In a lab instrument, two lift arms each carry a wide tool frame by a crossbar. One frame lies on top of its crossbar and the other hangs below, and one part must do for both. Datum: the middle of the arm's end face.

- Arm: end face 30 wide and 16 high, with M4 threads at ±7 across and 2.5 mm dowel holes at (-11, -4) and (11, 4).
- Frame: its flat face is 8 mm above the datum, or 8 below when hung. M3 screws at 0 and ±79 across and 2.5 mm dowels at ±68, all 5 mm in front of the arm.
- The frame must return to the same place after removal.
- The lift presses with up to 30 N, and all of it may fall on one side, 79 mm out and 57 mm in front of the arm's face. That end may give by 0.2 mm at most.
- Sample plates stand 14 mm in front of the arm's face at their foot, and 16 mm at the walls, which the crossbar dips beside.
- Wiped with 70% ethanol, then UV.
- 600 a year.

I mill the crossbar from 6061, 170 mm long and 10 mm thick, and anodise it. That leaves 6 mm to the walls of the sample plates, but only 2 mm at the two M4 cap screws, whose heads stand 4 mm proud.

It is 16 mm high in the middle, to match the arm, and tapers to 8 mm at the ends, where the bending moment is small. Even if it were 8 mm high all the way from the arm's edge, an end load would bend it by 30 x 64³ / (3 x 69,000 x 427) = 0.09 mm. At the start of the thin end the stress is 30 x 24 / (10 x 8² / 6) = 7 MPa.

The load stands 52 mm in front of the bar's middle, so it also twists the bar. The torsion constant is 876 mm⁴ in the thin end and in effect 1,760 mm⁴ over the taper, so the twist lowers the load by 30 x 52² x (40 / 1,760 + 24 / 876) / 26,000 = 0.16 mm. Bending of the tapered bar adds 0.03 mm. That makes 0.19 mm, just within the 0.2 mm, before the frame screwed along the bar takes its share of the twist.

The frame's side is one straight face with three M3 threads. Reamed 2.5 mm holes take the dowels, two toward the arm and two toward the frame, so position doesn't depend on screw clearance. The arm's pair lies on a diagonal through the middle. Turned half round, the bar fits the same holes, so it carries a frame above or below.

The model, in CadQuery:

```python
"""Yoke."""

import cadquery as cq


def row(count, pitch, middle=0):
    return [middle + (k - (count - 1) / 2) * pitch for k in range(count)]


SIDES = (-1, 1)
CLEAR = {3: 3.4, 4: 4.5, 5: 5.5}
DOWEL_D = 2.5
SEATS = row(2, 158)
YOKE_W, YOKE_H, YOKE_T, YOKE_HOLES = 170, 16, 10, row(2, 14)  # solid and on one pair of screws
FRAME_SCREWS = [(x, YOKE_T / 2) for x in (*SEATS, 0)]
YOKE_DOWELS, FRAME_DOWELS = [(s * 11, s * 4) for s in SIDES], [(s * 68, YOKE_T / 2) for s in SIDES]
ARM_W = 30

right = [(ARM_W / 2, -YOKE_H / 2), (55, 0), (YOKE_W / 2, 0), (YOKE_W / 2, YOKE_H / 2)]
back = cq.Workplane("XZ", origin=(0, YOKE_H / 2, 0))

yoke = (
    cq.Workplane("XY")
    .polyline(right + [(-x, y) for x, y in right[::-1]])
    .close()
    .extrude(YOKE_T)
    .edges("|Z")
    .filter(lambda e: abs(e.Center().x) < YOKE_W / 2 - 1)
    .fillet(20)
)
yoke = yoke.cut(
    cq.Workplane("XY").pushPoints([(x, 0) for x in YOKE_HOLES]).circle(CLEAR[4] / 2).extrude(YOKE_T)
)
yoke = yoke.cut(back.pushPoints(FRAME_SCREWS).circle(3 / 2).extrude(12))
yoke = yoke.cut(cq.Workplane("XY").pushPoints(YOKE_DOWELS).circle(DOWEL_D / 2).extrude(YOKE_T))
yoke = yoke.cut(
    cq.Workplane("XZ", origin=(0, YOKE_H / 2, 0))
    .pushPoints(FRAME_DOWELS)
    .circle(DOWEL_D / 2)
    .extrude(YOKE_T)
)

result = yoke
```
